We need 500,000 threaded bars a year that lock behind the lips of strut channel. Datum: thread axis and front face, toward the lips.

- **Channel:** mouth 22.2 mm, inside width 36.3 mm. The lip edges lie 11.1 to 13.6 mm from the axis.
- **Bolt:** M10 x 1.5, 6H. It clamps with 10 kN; the working pull is 5 kN.
- **Plastic holder:** opening 19.4 mm wide at mid-height, 18.8 mm at front and back, 6.2 mm deep. From the back, two 2 mm wide pads reach in to 5.2 mm. They lie 7.2 to 9 mm either side of the axis along the bar, and to 10.6 mm at 6 mm depth. Sprung sills in front press the bar back onto the pads; they give way up to 1.3 mm toward the lips, to let the bar slide in past the pads and to let the bolt draw it up.

The bar enters lengthwise, is turned 90° and must stop near square against the channel's walls. Early in the turn the holder lifts its face 1 mm past the lip edges. It must not slide once clamped. Dry indoor use.

Bending beside the thread sets the steel. The holder leaves room for 6 mm, and 10 kN then gives 5,000 N x 9.15 mm / (8.6 x 6² / 6) = 890 MPa. I use 16MnCr5, case hardened, with an expected core yield of about 950 MPa.

The bar is 19.2 mm wide and 32 mm long, with ends sheared 9° askew. Its short diagonal, about 34.6 mm, turns inside the channel; the long one, about 39.6 mm, stops on the walls at about 95°. Parallel ends also let one cut of the strip make two.

Front and back are coined. Two flared grooves, 24.7 mm apart, take the lips even at the stop, and five 0.5 mm teeth in each bite the edges. Ramps on the two leading corners draw the bar under the lips. Two back notches, 4.4 x 2.4 x 0.8 mm, seat the pads. The hole is pierced, then tapped. Zinc plating covers indoor use, but it charges the hard case with hydrogen, and a clamped bar could then crack days later. The bars must be baked within four hours of plating, at about 190 °C for at least 8 hours.

The part in CadQuery (millimetres):

```python
"""Nut."""

import math

import cadquery as cq

MOUTH = 22.2
LIP_T = 2.5
NUT_L, NUT_W, NUT_T, NUT_CROWN, NUT_EDGE_R = 32, 19.2, 6, 0.3, 0.3
END_R, BREAK_BACK = 0.6, 0.5
ROLL_L, ROLL_DROP = 3, 0.4
SKEW = 9  # the short diagonal turns inside the channel, the long one stops on its walls
THREAD_D = 10
LEAD_IN_D = 10.4
COIN_DRAFT = 5
GROOVE_W, GROOVE_DEPTH, GROOVE_FLANK = 4.3, 0.8, 40  # flared to take the lips at the turn's stop too
TEETH, TOOTH_PITCH, TOOTH_H, TOOTH_ROOT, TOOTH_FLANK = 5, 3.8, 0.5, 1, 50
RAMP_FROM, RAMP_ANGLE, RAMP_SWEEP = 10, 40, 9
TIP_FROM, TIP_ANGLE = 14.3, 15
NOTCH_Y, NOTCH_L, NOTCH_W = 9.2, 4.4, 2.4
NOTCH_DEPTH = 0.8


def grooves():
    """The two toothed cross grooves that take the strut's lips."""
    seats = (
        cq.Workplane("XY")
        .rarray(1, MOUTH + LIP_T, 1, 2)
        .rect(NUT_L, GROOVE_W)
        .extrude(GROOVE_DEPTH, taper=GROOVE_FLANK)
    )
    profile = (
        cq.Sketch()
        .rarray(TOOTH_PITCH, 1, TEETH, 1)
        .trapezoid(TOOTH_ROOT, TOOTH_H, TOOTH_FLANK, angle=180)
    )
    teeth = (
        cq.Workplane("XZ", origin=(0, 0, GROOVE_DEPTH - TOOTH_H / 2))
        .placeSketch(profile)
        .extrude(NUT_L, both=True)
    )
    return seats.cut(teeth)


def below(location):
    """Everything under the location's XY plane."""
    return cq.Workplane(cq.Plane(location)).rect(2 * NUT_L, 2 * NUT_L).extrude(-NUT_L)


seats, flat, end = grooves(), NUT_W / 2 - NUT_CROWN, NUT_L / 2

# Strip with crowned, rolled edges
nut = (
    cq.Workplane("XZ")
    .moveTo(-flat, 0)
    .lineTo(flat, 0)
    .threePointArc((NUT_W / 2, NUT_T / 2), (flat, NUT_T))
    .lineTo(-flat, NUT_T)
    .threePointArc((-NUT_W / 2, NUT_T / 2), (-flat, 0))
    .close()
    .extrude(NUT_L, both=True)
)

# Ends sheared askew: burnished to half the thickness, then broken; the blade rolls the far end over
outline = (
    cq.Workplane("XY")
    .moveTo(end, NUT_T - ROLL_DROP)
    .lineTo(end, NUT_T / 2)
    .lineTo(end - BREAK_BACK, 0)
    .lineTo(BREAK_BACK - end, 0)
    .lineTo(-end, NUT_T / 2)
    .lineTo(-end, NUT_T)
    .lineTo(end - ROLL_L, NUT_T)
    .tangentArcPoint((end, NUT_T - ROLL_DROP), relative=False)
    .close()
)
sheared = cq.Face.makeFromWires(outline.val())
sheared = sheared.fillet2D(END_R, [v for v in sheared.Vertices() if abs(v.X) > end - ROLL_L / 2])
sheared = sheared.moved(cq.Location(cq.Plane.named("YZ")))
skew = cq.Vector(math.cos(math.radians(SKEW)), math.sin(math.radians(SKEW)), 0) * NUT_W
blank = cq.Workplane(obj=cq.Solid.extrudeLinear(sheared, skew)).union(
    cq.Workplane(obj=cq.Solid.extrudeLinear(sheared, skew * -1))
)
nut = nut.intersect(blank)
nut = nut.faces().filter(lambda f: abs(f.Center().x) > flat).edges().fillet(NUT_EDGE_R)

# The grooves square the nut and keep the lips from spreading
nut = nut.cut(seats)

# Ramps on the two leading corners draw the nut under the lips as it turns
for side in (0, 180):
    turn = cq.Location((0, 0, 0), (0, 0, 1), side - RAMP_SWEEP)
    nut = nut.cut(below(turn * cq.Location((RAMP_FROM, 0, 0), (0, 1, 0), -RAMP_ANGLE)))

# Beyond the grooves the face falls away toward the long corners
for side in (0, 180):
    turn = cq.Location((0, 0, 0), (0, 0, 1), side)
    nut = nut.cut(below(turn * cq.Location((0, TIP_FROM, 0), (1, 0, 0), TIP_ANGLE)))

# Notches in the back for the retainer's pads
notches = (
    cq.Workplane("YX", origin=(0, 0, NUT_T))
    .rarray(2 * NOTCH_Y, 1, 2, 1)
    .rect(NOTCH_L, NOTCH_W)
    .extrude(NOTCH_DEPTH, taper=COIN_DRAFT)
)
nut = nut.cut(notches)

# Thread, with a lead-in at each mouth
lead_in = (LEAD_IN_D - THREAD_D) / 2
thread = (
    cq.Workplane("XZ")
    .polyline(
        [
            (0, 0),
            (LEAD_IN_D / 2, 0),
            (THREAD_D / 2, lead_in),
            (THREAD_D / 2, NUT_T - lead_in),
            (LEAD_IN_D / 2, NUT_T),
            (0, NUT_T),
        ]
    )
    .close()
    .revolve(360, (0, 0, 0), (0, 1, 0))
)
result = nut.cut(thread)
```
